Sheets of this shape, bonded into a core about 8 mm long, carry the alternating flux of a 42-pole outer-rotor motor at up to 450 rpm; 34,500 are needed a year. Measured from the axis, the magnets' faces lie at 40.3 mm and the core sits on a 59.96 mm hub with a flat at 29.35 mm, in line with the middle of one coil. The core holds 36 equally spaced coils of 0.5 mm wire, each 6.74 mm long radially and 1.02 mm thick on either side of its tooth, over 0.15 mm of insulation; they are wound in place through the slot openings, and the gap field averages 0.68 T over a pole 6.0 mm wide.

At 450 rpm, 21 pole pairs make 158 Hz, so the core needs thin, insulated electrical steel. M270-35A at 0.35 mm gives 23 x 0.35 = 8.05 mm. The yearly number pays for a progressive die.

The outside is 80 mm, for a 0.3 mm air gap. Teeth are 2.8 mm wide: a whole pole's flux then gives 0.68 x 6.0 / 2.8 = 1.5 T, short of saturation. The yoke is 2.1 mm deep and carries half of that flux, at about 1 T.

From root to shoe a slot is 7.1 mm long, which leaves 6.8 mm between the coats for the 6.74 mm coil. The opening is 1.5 mm, or 1.2 mm when coated, so the 0.5 mm wire passes while the shoes still cover most of the gap. Slot corners are rounded by 0.25 mm. A flat in the 60 mm bore, 29.5 mm from the axis, clocks the sheet on the hub with 0.15 mm of play.

The part in CadQuery (millimetres):

```python
"""Stator lamination."""

import math
import cadquery as cq

TEETH = 36
STATOR_D, STATOR_BORE = 80, 60
SHEET_T = 0.35
TOOTH_W, SLOT_MOUTH, SLOT_CORNER = 2.8, 1.5, 0.25
TOOTH_ROOT, TOOTH_SHOE = 32.1, 39.2  # along the tooth, from the axis
KEY_FLAT, KEY_ANGLE = 29.5, -45  # a flat in the bore clocks the stack on the hub
TOOTH_PITCH = 360 / TEETH


def polar(radius, angle):
    return radius * math.cos(math.radians(angle)), radius * math.sin(math.radians(angle))


def turned(x, y, angle):
    c, s = polar(1, angle)
    return x * c - y * s, x * s + y * c


def slot_outline():
    """The corners of one slot, which lies along x: root, shoulder and neck on each side, and a mouth beyond the rim."""
    flank, half = -TOOTH_W / 2, SLOT_MOUTH / 2
    root = turned(TOOTH_ROOT, flank, TOOTH_PITCH / 2)
    shoulder = turned(TOOTH_SHOE, flank, TOOTH_PITCH / 2)
    neck = (shoulder[0] + (shoulder[1] - half) * math.tan(math.radians(TOOTH_PITCH / 2)), half)
    side = [root, shoulder, neck, (STATOR_D / 2 + 2 * SLOT_CORNER, half)]
    return [(x, -y) for x, y in side] + side[::-1]


corners = slot_outline()
slot_sketch = cq.Sketch().polygon(corners + corners[:1]).vertices().fillet(SLOT_CORNER)
slot = cq.Workplane("XY").placeSketch(slot_sketch).extrude(SHEET_T).val()
slots = (
    cq.Workplane("XY")
    .polarArray(0, 0, 360, TEETH)
    .eachpoint(lambda loc: slot.moved(loc))
)

# the flat in the bore
half_flat = math.degrees(math.acos(KEY_FLAT / (STATOR_BORE / 2)))

sheet = (
    cq.Workplane("XY")
    .circle(STATOR_D / 2)
    .moveTo(*polar(STATOR_BORE / 2, KEY_ANGLE + half_flat))
    .threePointArc(
        polar(STATOR_BORE / 2, KEY_ANGLE + 180),
        polar(STATOR_BORE / 2, KEY_ANGLE - half_flat),
    )
    .close()
    .extrude(SHEET_T)
    .cut(slots)
)

result = sheet
```
